- Closes either side of a robot's cabinet cart. One design serves both sides: two per cart, 1,200 a year.
- Datum: top of the floor plate, midway between the legs.
- Legs are 40 mm wide, centred 134 mm to each side, with M5 threads at heights 28, 313 and 618 mm. The deck's underside is at 646 mm.
- On one side an emergency stop station, 68 mm square, is fixed from behind by two M4 screws 48 mm apart, level with each other. Its centre is at height 548 mm, 10 mm off the middle.
- On that side, six cables up to 10.6 mm thick enter at height 88 mm through a grommet made for a 50 mm hole.
- On the other side a notice board hangs in front, on the upper four leg screws.
- Indoor use; people strike the stop button by hand.

Both sides share the same leg spacing, so one flat blank with every opening saves a second part number. The unused cable opening gets its own grommet, and the notice board hides the spare screw holes.

The panel is 1.5 mm DC01, laser cut and powder coated, 288 × 642 mm. It laps 10 mm past the screw rows and leaves 2 mm at floor plate and deck. Six 5.5 mm holes fix it to the legs, which also take the push on the stop button.

The cable opening is 50 mm, centred at 88 mm, and the grommet covers its cut edge. Two 4.5 mm holes take the stop station's screws from inside, so it can't be unscrewed from outside unless the panel's six leg screws are undone first. The corners have 3 mm radii.

The part in CadQuery (millimetres):

```python
"""Side panel. Y is the height above the ground: the floor plate's top, the brief's datum, is at Y = 102. Z points out of the cart."""

import cadquery as cq

DECK = 760  # floor to mounting face
DECK_PLATE = 12
LEG_Y = 134
LEG_HOLES = (130, 415, 610, 720)
CASTOR, FLOOR_PLATE, SHEET, PANEL_LAP = 82, 20, 1.5, 10
LEG_FOOT = CASTOR + FLOOR_PLATE
LEG_HEAD = DECK - DECK_PLATE
STOP_AT = (10, 650)
STOP_SCREWS = 48
GROMMET, GROMMET_HEIGHT = 50, 190
CLEAR = {2.5: 2.7, 3: 3.4, 4: 4.5, 5: 5.5, 6: 6.6, 8: 9}

PANEL_HOLES = (LEG_HOLES[0], LEG_HOLES[1], LEG_HOLES[3])


def panel_spots(span, heights):
    return [(x, z) for z in heights for x in (-span / 2, span / 2)]


span = 2 * LEG_Y
top = LEG_HEAD
heights = PANEL_HOLES

stop_x, stop_y = STOP_AT
stop_spots = [(stop_x + x, stop_y) for x in (-STOP_SCREWS / 2, STOP_SCREWS / 2)]

result = (
    cq.Workplane("XY", origin=(0, LEG_FOOT + 2, 0))
    .box(span + 2 * PANEL_LAP, top - LEG_FOOT - 4, SHEET, centered=(True, False, False))
    .edges("|Z")
    .fillet(3)
    .faces(">Z")
    .workplane(origin=(0, 0, 0))
    .pushPoints([(0, GROMMET_HEIGHT)])
    .hole(GROMMET)
    .pushPoints(stop_spots)
    .hole(CLEAR[4])
    .pushPoints(panel_spots(span, heights))
    .hole(CLEAR[5])
)
```
